A cart with 1,600 N on two 40 mm wide aluminium bearers rests on a painted lifting deck, and needs a layer between them that stops it from slipping and rattling. The layer lies inside a loose frame with an opening of 404 x 494 mm; measured from the centre, it must leave free a camera's view 40 mm across at (0, 0), two 20 mm pins at (0, ±175), and six screw heads, 9.5 mm across and 2.75 high, at (±26.5, −225), (±88.5, 230) and (±141.5, 230), which the bearers must not touch. The deck is wiped with disinfectant, and 200 sets are needed a year.

The screw heads decide the thickness. At 3 mm the rubber stands 0.25 mm above them, and the pressure is too low to lose that: even on 400 mm of each bearer it is 1,600 / (2 × 40 × 400) = 0.05 MPa. The sheet itself can lose it, though: ordinary 3 mm rubber varies by about ±0.3 mm, and at 2.7 mm the heads would stand 0.05 mm proud. The order must therefore ask for at least 2.9 mm, and the sheet is measured before it is cut.

I use NBR sheet, cut on a steel-rule die, which makes the outline and all nine holes in one stroke and costs little for 200 a year. The mat is glued down.

It measures 400 x 490 mm with 4 mm corners, so the loose frame has 2 mm all round and can lift without dragging the edge. The holes are 42 mm for the camera, 22 for the pins and 12 for the screw heads. View, pins and heads so have 1 mm or more all round, for the cutting and for laying the mat by hand. With a camera's hole of just 40 mm, a mat that lies 1 mm off would cover 1 mm of the view at one edge.

The part in build123d (millimetres):

```python
"""Deck mat."""

from build123d import *

SKIRT_W = 440
SKIRT_L = 530
SKIRT_RIM = 18
MAT_T = 3
PIN_Y = 175
PIN_D = 20
CAMERA_HOLE = 40  # in the deck, as wide as the view; the mat's own hole is 2 wider
BEARER_Y, ACTUATOR_X, ACTUATOR_Y = 225, 115, 230  # the screw heads lie in pairs about the actuators' places
FORK_SCREWS = 53
ACTUATORS = [(0, -BEARER_Y, 180), (-ACTUATOR_X, ACTUATOR_Y, 0), (ACTUATOR_X, ACTUATOR_Y, 0)]
UP = (Align.CENTER, Align.CENTER, Align.MIN)
Z = Vector(0, 0, 1)
BOTH = (-1, 1)


def at(point, way=Z, x=None):
    """A place whose z axis points along way."""
    return Location(Plane(point, x_dir=x, z_dir=way))


def outline(corners, plane=Plane.XY):
    """A closed outline; a third number rounds that corner."""
    with BuildSketch() as sketch:
        Polygon(*[c[:2] for c in corners], align=None)
        for radius in sorted({c[2] for c in corners if len(c) > 2}):
            spots = [Vector(c[:2]) for c in corners if c[2:] == (radius,)]
            fillet([v for v in sketch.vertices() if any((Vector(v) - s).length < 1e-6 for s in spots)], radius)
    return plane * sketch.sketch


def rounded(width, length, radius, plane=Plane.XY, x=0, y=0):
    return outline([(x + i * width / 2, y + j * length / 2, radius) for i, j in ((-1, -1), (1, -1), (1, 1), (-1, 1))], plane)


def rod(spots, d, length, way=Z, mode=Mode.ADD):
    with Locations(*[at(p, way) for p in spots]):
        Cylinder(d / 2, length, align=UP, mode=mode)


def drill(spots, d, depth, way=-Z):
    rod(spots, d, depth, way, Mode.SUBTRACT)


FORK_SPOTS = [(x + s * FORK_SCREWS / 2, y) for x, y, _ in ACTUATORS for s in BOTH]
SKIRT_OPENING = (SKIRT_W - 2 * SKIRT_RIM, SKIRT_L - 2 * SKIRT_RIM)

with BuildPart() as mat:
    extrude(rounded(*(size - 4 for size in SKIRT_OPENING), 4), MAT_T)
    drill([(0, 0, 0)], CAMERA_HOLE + 2, MAT_T, Z)
    drill([(0, s * PIN_Y, 0) for s in BOTH], PIN_D + 2, MAT_T, Z)
    drill([(*p, 0) for p in FORK_SPOTS], 12, MAT_T, Z)

result = mat.part
```
